On a robot's tool bar, 20 mm wide, a small air cylinder is carried to one side by a 5 mm bracket. This piece joins bracket and bar. From the bar's top face, the bracket's two 4.5 mm holes are 18 and 40 mm up, in a plane flush with the bar's flank, and the bracket overlaps this piece by 12 mm. Two M4 screws come up through the bar, 9.5 mm apart across its width, and reach 6 mm above its face. Cylinder, fittings and bracket weigh 0.57 kg, with their centre of mass about 60 mm from the bar's centreline and 37 mm from this piece's middle along the bar. The cylinder strokes in free air. Indoor use, 800 pieces a year.

Two faces at right angles with threads in them are all that is needed, so I saw the post from 12 × 20 mm flat bar in stainless 304 and drill and tap it. There is no milling.

The 20 mm side matches the tool bar's width, which puts the bracket's face flush with the flank. The 12 mm side matches the bracket's overlap. At 49 mm high, the post leaves 7 mm of metal above the upper screw.

All four threads are M4, 7.5 mm deep, so the 6 mm of screw from below does not bottom. The hanging mass gives 0.57 × 9.81 × 0.060 = 0.34 N m across the bar and 0.57 × 9.81 × 0.037 = 0.21 N m along it. The levers to the post's edges are 14.75 mm for the far screw and 6 mm for the pair, so with the weight one screw pulls under 45 N, which leaves ample room for the arm's accelerations.

The part in CadQuery (millimetres):

```python
"""Tool post."""

import cadquery as cq

PITCH = {2.5: 0.45, 3: 0.5, 4: 0.7, 5: 0.8, 6: 1, 8: 1.25}

BAR_WIDE = 20
POST_WIDE = 12
POST_HIGH = 49
POST_SCREWS = (18, 40)
POST_FOOT = [(0, -4.75), (0, 4.75)]

RUN_OUT = 1.6  # pitches of drilled hole under a thread


def tapped(workplane, m, places, deep):
    """The metal that tapped holes take away, along the normal of the workplane."""
    pitch = PITCH[m]
    return (
        workplane.pushPoints(places)
        .circle(m / 2)
        .extrude(deep)
        .pushPoints(places)
        .circle((m - pitch) / 2)
        .extrude(deep + RUN_OUT * pitch)
    )


foot_holes = tapped(cq.Workplane("XY"), 4, POST_FOOT, 7.5)
screw_holes = tapped(
    cq.Workplane("ZX", origin=(0, -BAR_WIDE / 2, 0)), 4, [(z, 0) for z in POST_SCREWS], 7.5
)

post = (
    cq.Workplane("XY")
    .rect(POST_WIDE, BAR_WIDE)
    .extrude(POST_HIGH)
    .cut(foot_holes)
    .cut(screw_holes)
)

result = post
```
